Carries half a table on two rails and takes the screw's thrust. Datum: screw axis, y up, z = 0 at mid-length.

- Size 20 rails at x ±44. From each rail's middle: two steel inserts 49 long and 15 high, with 45° back flanks on |x| + |y| = 19; 4 mm balls return at x ±19.25, y ±4.25, in 5.9 mm tubes.
- Return caps on both end faces, 12.7 deep with wipers and screws. From each rail's middle: M3 at x ±18.5, y 12; 3 mm pegs at x ±10, y 14.5.
- Nut 33 × 60 with a 4 mm key, end faces recessed 26 wide; M36 × 1 lock ring 8 long; screw 20 mm.
- Frame room: 138 wide, y -11.5 to 18.5; trough radius 22.5; cover arch at y 22; slots 15 wide at x ±44.
- Table at y 30: M6 at z ±18 and a 6 mm pin at z 0, in both rows.
- Strip ends in front and tie bars behind, at y 25; M4 at z ±32.
- Nipples M5 at y 11.5, z 7.5; grease to nut and caps. An M3 set screw shuts a grease port in each pad's top, at z 7.5.
- In the top face, y 17.5: cover glides with 5.2 mm shanks, pressed into 5 mm holes, at x ±30.5, z -7; switch magnets 10 × 4 × 3, sunk flush, at x ±63.5, z -5.
- Loads: 6.2 kN thrust, 3 kN per rail.
- 1,500 a year.

Nearly all of this shape runs straight along the travel, so it is sawn from a 6061-T6 extrusion. The insert seats are broached, because they place the ball tracks; balls graded to the gauged width between the tracks then set the preload.

The body is 136 wide, 1 mm clear of the frame at each side. Pads 12 wide rise through the slots. The yoke, radius 21, reaches 14 mm past each end face, so it meets any stop before the caps do.

The nut goes in from behind and stands on a shoulder 8 mm thick. Outside the nut's 26 mm recess about 230 mm² bears on it: 6,200 / 230 = 27 MPa. The 0.8 mm root radius eases the corner. The ring's thread is 11.5 deep.

Lips beside the rail clear the running balls by 0.2 mm and keep them in when the carriage is off its rail.

Lugs 14 long at y 25 carry the strip ends and tie bars on M4 threads. From each nipple a 4.2 mm drilling runs to the nut, crossed by a 3.3 mm branch to both caps.

The part in FreeCAD (millimetres):

```python
"""Drive carriage."""

import math

import FreeCAD as App
import Part
from FreeCAD import Vector

RAIL_X = 44  # rails, slots, strips and pads
FRAME_H = 64
SEAT = -13
GLIDE_X = 30.5
GLIDE_Z = -7
GLIDE_HOLE_D = 5
ROLLER_D = 50
STRIP_Y = ROLLER_D / 2
PLUG_L = 3.5
RAIL_W = 20
RAIL_TOP = 5
RAIL_FLANK = [(RAIL_W / 2, SEAT), (RAIL_W / 2, -11), (6, -7.5), (6, -5.5), (9, -2.5), (9, 2.5), (6.5, RAIL_TOP)]
BALL_X = 9.25
BALL_Y = 4.25
TURN_R = 5
RETURN_D, RETURN_BORE_D = 4.4, 6
INSERT_H, INSERT_BACK, INSERT_VEE = 15, 13.1, 1.6
INSERT_GAP, SEAT_FILLET, SEAT_ARCH_R, RAIL_GAP, LIP_R = 0.4, 1.2, 2.4, 0.3, 0.15
CAP_SCREW_X = 18.5
CAP_SCREW_Y = 12
CAP_THREAD = 7
PEG_X = 10
PEG_Y = 14.5
PEG_HOLE_D = 3
PEG_HOLE_L = 3
CARRIAGE_L, PAD_W, PAD_TOP = 49, 12, 30
PAD_THREAD_PITCH, PAD_THREAD, PAD_PIN_D, PAD_PIN_DEPTH = 36, 11, 6, 10  # two M6 and one 6 H7 a pad
CARRIAGE_W, CARRIAGE_Y, YOKE_R, YOKE_W, YOKE_BORE = 136, (-10.5, 17.5), 21, 41, 23
LUG_L, LUG_SCREW = 14, 7.5
YOKE_L = CARRIAGE_L + 2 * LUG_L
GREASE_Y, GREASE_Z, GREASE_D = 11.5, 7.5, 4.2
GREASE_BRANCH_D, GREASE_THREAD, GREASE_TO_NUT = 3.3, 6, 57
NIPPLE_D = 5
NIPPLE_HEAD_T = 2
NIPPLE_SEAT = 8.5
MAGNET_T = 3
MAGNET_X = 63.5
MAGNET_Z = -5
MAGNET_POCKET_L, MAGNET_POCKET_W, NIPPLE_RECESS_D = 14, 4.2, 7.3
NUT_D, NUT_SHOULDER, NUT_SEAT_R = 33, 8, 0.8
KEY_W = 4
KEYWAY_TO = 18.3
NUT_RING_D = 36
NUT_RING_THREAD = 11.5
PITCH = {3: 0.5, 6: 1}
EDGE = 0.4
PIN_LEAD_IN = 0.7
DRILL_POINT = 140
DOWN = Vector(0, -1, 0)
SIDES = (-1, 1)
CAP_HOLES = [(s * CAP_SCREW_X, CAP_SCREW_Y) for s in SIDES]
CAP_PEGS = [(s * PEG_X, PEG_Y) for s in SIDES]
RETURN_BORES = [(s * (BALL_X + 2 * TURN_R), t * BALL_Y) for s in SIDES for t in SIDES]
RAILS = [s * RAIL_X for s in SIDES]
GLIDES = [Vector(s * GLIDE_X, CARRIAGE_Y[1], GLIDE_Z) for s in SIDES]
MAGNETS = [Vector(s * MAGNET_X, CARRIAGE_Y[1], MAGNET_Z) for s in SIDES]


def block(xs, ys, zs):
    """A box between two x, two y and two z."""
    return Part.makeBox(xs[1] - xs[0], ys[1] - ys[0], zs[1] - zs[0], Vector(xs[0], ys[0], zs[0]))


def about(width, middle=0):
    return middle - width / 2, middle + width / 2


def bar(d, length, x=0, y=0):
    """A cylinder along Z, centred on the XY plane."""
    return Part.makeCylinder(d / 2, length, Vector(x, y, -length / 2))


def polygon(points):
    corners = [Vector(x, y, 0) for x, y in points]
    return Part.Face(Part.makePolygon(corners + corners[:1]))


def extrude(face):
    """The face drawn out along Z over the yoke's length."""
    return face.translated(Vector(0, 0, -YOKE_L / 2)).extrude(Vector(0, 0, YOKE_L))


def fillet(solid, corners, radius, reach=0.01):
    """Round the edges along Z that lie within reach of the corners."""
    middles = [Vector(x, y, 0) for x, y in corners]
    edges = [e for e in solid.Edges if any(e.CenterOfMass.distanceToPoint(m) < reach for m in middles)]
    return solid.makeFillet(radius, edges)


def sink(d, depth, at, into):
    return Part.makeCylinder(d / 2, depth, at, into)


def drill(d, depth, at, into, point=DRILL_POINT):
    tip = Part.makeCone(d / 2, 0, d / 2 / math.tan(math.radians(point / 2)), at + into * depth, into)
    return sink(d, depth, at, into).fuse(tip)


def lead_in(d, at, into, size=EDGE):
    return Part.makeCone(d / 2 + size, d / 2, size, at, into)


def tap(d, depth, at, into):
    return sink(d, depth, at, into).fuse(drill(d - PITCH[d], depth + 3 * PITCH[d], at, into))


def rail_section(gap=0):
    """The rail, or an opening that clears it by gap; a negative gap grips it."""
    section = polygon(RAIL_FLANK + [(-x, y) for x, y in reversed(RAIL_FLANK)])
    return section.makeOffset2D(gap, 2) if gap else section


def rail_way():
    """A runner block's opening: the rail's way, a V-seat for each insert, and four lips that clear the running balls but keep them in off the rail."""
    rail, lip = extrude(rail_section(RAIL_GAP)), BALL_X - RETURN_D / 2 + LIP_R
    back, foot, vee = INSERT_BACK + INSERT_GAP, -INSERT_H / 2 - INSERT_GAP, INSERT_BACK + INSERT_H / 2 - INSERT_VEE  # the flanks meet at x = vee
    inner = BALL_X - INSERT_GAP
    seat = extrude(polygon([(lip, 0), (inner, -BALL_Y), (inner, foot), (vee + foot, foot), (back, back - vee), (back, vee - back), (lip, vee - lip)]))
    seat = fillet(seat, [(lip, vee - lip)], SEAT_ARCH_R)
    seat = fillet(seat, [(back, back - vee), (back, vee - back)], SEAT_FILLET)
    seat = fillet(seat, [(inner, foot), (vee + foot, foot)], SEAT_FILLET / 2)
    seat = seat.fuse(bar(RETURN_D, YOKE_L, BALL_X, -BALL_Y)).removeSplitter()
    way = rail.multiFuse([seat, seat.mirror(Vector(0, 0, 0), Vector(1, 0, 0))]).removeSplitter()
    return fillet(way, [(s * lip, t * BALL_Y) for s in SIDES for t in SIDES], LIP_R, 0.8)


def carriage_section():
    """The extrusion: a yoke round the screw between two runner blocks, each with a pad."""
    section = block(about(CARRIAGE_W), CARRIAGE_Y, about(YOKE_L))
    section = fillet(section, [(x, y) for x in about(CARRIAGE_W) for y in CARRIAGE_Y], 2)
    section = section.fuse(bar(2 * YOKE_R, YOKE_L)).removeSplitter()
    section = fillet(section, [(s * math.sqrt(YOKE_R**2 - y**2), y) for s in SIDES for y in CARRIAGE_Y], 1)
    section = section.cut(bar(YOKE_BORE, YOKE_L))
    pads = [block(about(PAD_W, x), (0, PAD_TOP), about(YOKE_L)) for x in RAILS]
    section = section.multiFuse(pads).removeSplitter()
    way = rail_way()
    return section.cut([way.translated(Vector(x, 0, 0)) for x in RAILS])


def carriage_body():
    """The carriage before its nut bore, keyway, grease drillings to the nut and magnet pockets are cut."""
    # the yoke, and lugs under the strip ends and tie bars, reach past the return caps
    runners = block(about(CARRIAGE_W), about(FRAME_H), about(CARRIAGE_L))
    yoke = block(about(YOKE_W), about(FRAME_H), about(YOKE_L))
    body = carriage_section().common(runners.fuse(yoke))
    lugs = [block(about(PAD_W, x), (CARRIAGE_Y[1], STRIP_Y), about(YOKE_L)) for x in RAILS]
    body = body.multiFuse(lugs).removeSplitter()

    holes = []
    for rail in RAILS:
        holes += [bar(RETURN_BORE_D, CARRIAGE_L, rail + x, y) for x, y in RETURN_BORES]
        for s in SIDES:
            end, into = s * CARRIAGE_L / 2, Vector(0, 0, -s)
            holes += [tap(3, CAP_THREAD, Vector(rail + x, y, end), into) for x, y in CAP_HOLES]
            holes += [drill(PEG_HOLE_D, PEG_HOLE_L, Vector(rail + x, y, end), into) for x, y in CAP_PEGS]
        holes.append(bar(GREASE_BRANCH_D, CARRIAGE_L, rail, GREASE_Y))

        pin = Vector(rail, PAD_TOP, 0)
        holes.append(drill(PAD_PIN_D, PAD_PIN_DEPTH, pin, DOWN))
        holes.append(lead_in(PAD_PIN_D, pin, DOWN, PIN_LEAD_IN))
        holes += [tap(6, PAD_THREAD, Vector(rail, PAD_TOP, z), DOWN) for z in about(PAD_THREAD_PITCH)]
        grease = Vector(rail, PAD_TOP, GREASE_Z)
        holes.append(sink(3, GREASE_THREAD, grease, DOWN))
        holes.append(sink(3 - PITCH[3], PAD_TOP - GREASE_Y, grease, DOWN))

        for z in about(CARRIAGE_L + 2 * LUG_SCREW):
            holes.append(sink(4, STRIP_Y - CARRIAGE_Y[1], Vector(rail, STRIP_Y, z), DOWN))
    for s in SIDES:
        nipple, into = Vector(s * CARRIAGE_W / 2, GREASE_Y, GREASE_Z), Vector(-s, 0, 0)
        holes.append(sink(NIPPLE_RECESS_D, NIPPLE_HEAD_T, nipple, into))
        holes.append(sink(NIPPLE_D, NIPPLE_SEAT, nipple, into))
    holes += [drill(GLIDE_HOLE_D, PLUG_L + 0.5, glide, DOWN) for glide in GLIDES]
    return body.cut(holes).removeSplitter()


def nut_bore():
    """The bore for the nut, with a rounded seat at its shoulder."""
    depth = YOKE_L - NUT_SHOULDER
    bore = sink(NUT_D, depth, Vector(0, 0, -YOKE_L / 2), Vector(0, 0, 1))
    shoulder = [e for e in bore.Edges if abs(e.CenterOfMass.z - (depth - YOKE_L / 2)) < 0.01]
    return bore.makeFillet(NUT_SEAT_R, shoulder)


def magnet_pocket(middle):
    r = MAGNET_POCKET_W / 2
    h = MAGNET_POCKET_L / 2 - r
    a, b = middle + Vector(r, 0, -h), middle + Vector(r, 0, h)
    c, d = middle + Vector(-r, 0, h), middle + Vector(-r, 0, -h)
    outline = Part.Wire([
        Part.LineSegment(a, b).toShape(),
        Part.Arc(b, middle + Vector(0, 0, h + r), c).toShape(),
        Part.LineSegment(c, d).toShape(),
        Part.Arc(d, middle + Vector(0, 0, -h - r), a).toShape(),
    ])
    return Part.Face(outline).extrude(DOWN * MAGNET_T)


carriage = carriage_body()
carriage = carriage.cut(nut_bore())
nut_end, inward = Vector(0, 0, -YOKE_L / 2), Vector(0, 0, 1)
carriage = carriage.cut([
    sink(NUT_RING_D, NUT_RING_THREAD, nut_end, inward),
    lead_in(NUT_RING_D, nut_end, inward),
    lead_in(NUT_D, nut_end + inward * NUT_RING_THREAD, inward),
])
carriage = carriage.cut([
    drill(GREASE_D, GREASE_TO_NUT, Vector(s * CARRIAGE_W / 2, GREASE_Y, GREASE_Z), Vector(-s, 0, 0), point=118)
    for s in SIDES
])
carriage = carriage.cut(block((0, KEYWAY_TO), about(KEY_W), about(YOKE_L)))
carriage = carriage.cut([magnet_pocket(magnet) for magnet in MAGNETS])

result = carriage.removeSplitter()
Part.show(result)
```
